A serving robot has small rollers just above the floor that catch it if someone pulls it over. Each needs a pin to turn on, 1,200 a year.

The roller is acetal, 16 mm in diameter, 10 mm wide, with a 7 mm bore. It should turn freely, stay on the pin, and come off for replacement. The pin stands out from one side of a 5 mm mild steel lug, in a half-round notch for 8.2 mm, open at the bottom, so that the load presses the pin into it. Pin and lug are joined for good, and the lug is powder-coated afterwards with the pin in place. The roller must not rub on the lug.

Design for 330 N at the roller's middle. The floor is mopped daily, and the running surface can't be painted.

Since the running surface stays bare in mop water, the pin is 304 stainless, turned from bar in one chucking and parted off.

The 8 mm body fits the notch with 0.2 mm play. It stands out 3 mm behind the lug, which gives a weld a place away from the roller, and 2 mm in front, as a shoulder that keeps the roller off the lug. The journal is 6.8 mm, 0.2 mm under the bore, and 10.4 mm long, so the roller has 0.4 mm end play.

A 4 mm groove, 0.75 mm wide, takes an E-clip, and 2 mm of pin remain beyond it. The roller then comes off with a screwdriver.

The weakest loaded section is the journal at its shoulder: 330 N x 5.2 mm / 30.9 mm³ = 56 MPa, against about 210 MPa at yield.

The part in build123d (millimetres):

```python
"""Roller pin."""

from build123d import *

PLATE_T = 5
ROLLER_W = 10
ROLLER_PLAY = 0.4
STUB_D, STUB_JOURNAL, STUB_BUTT, STUB_SHOULDER, STUB_TIP = 8, 6.8, 3, 2, 2  # the roller's pin, which stands out of the lug both ways
STUB_GROOVE = 4
STUB_GROOVE_W = 0.75
CHAMFER = 0.5  # lead-in


def turned(profile):
    """The half section (radius, z) of a turned piece, on Plane.XZ."""
    with BuildSketch(Plane.XZ) as half:
        Polygon(*profile, align=None)
    return half.sketch


STUB_SEAT = PLATE_T + STUB_SHOULDER  # lengths along a roller's pin run from the lug's far face
STUB_GRIP = STUB_SEAT + ROLLER_W + ROLLER_PLAY
STUB_L = STUB_GRIP + STUB_GROOVE_W + STUB_TIP

r, j, g, c = STUB_D / 2, STUB_JOURNAL / 2, STUB_GROOVE / 2, CHAMFER
with BuildPart() as pin:
    revolve(turned([(0, -STUB_BUTT), (r, -STUB_BUTT), (r, STUB_SEAT), (j, STUB_SEAT), (j, STUB_GRIP), (g, STUB_GRIP), (g, STUB_GRIP + STUB_GROOVE_W),
                    (j, STUB_GRIP + STUB_GROOVE_W), (j, STUB_L - c), (j - c, STUB_L), (0, STUB_L)]), Axis.Z)

result = pin.part
```
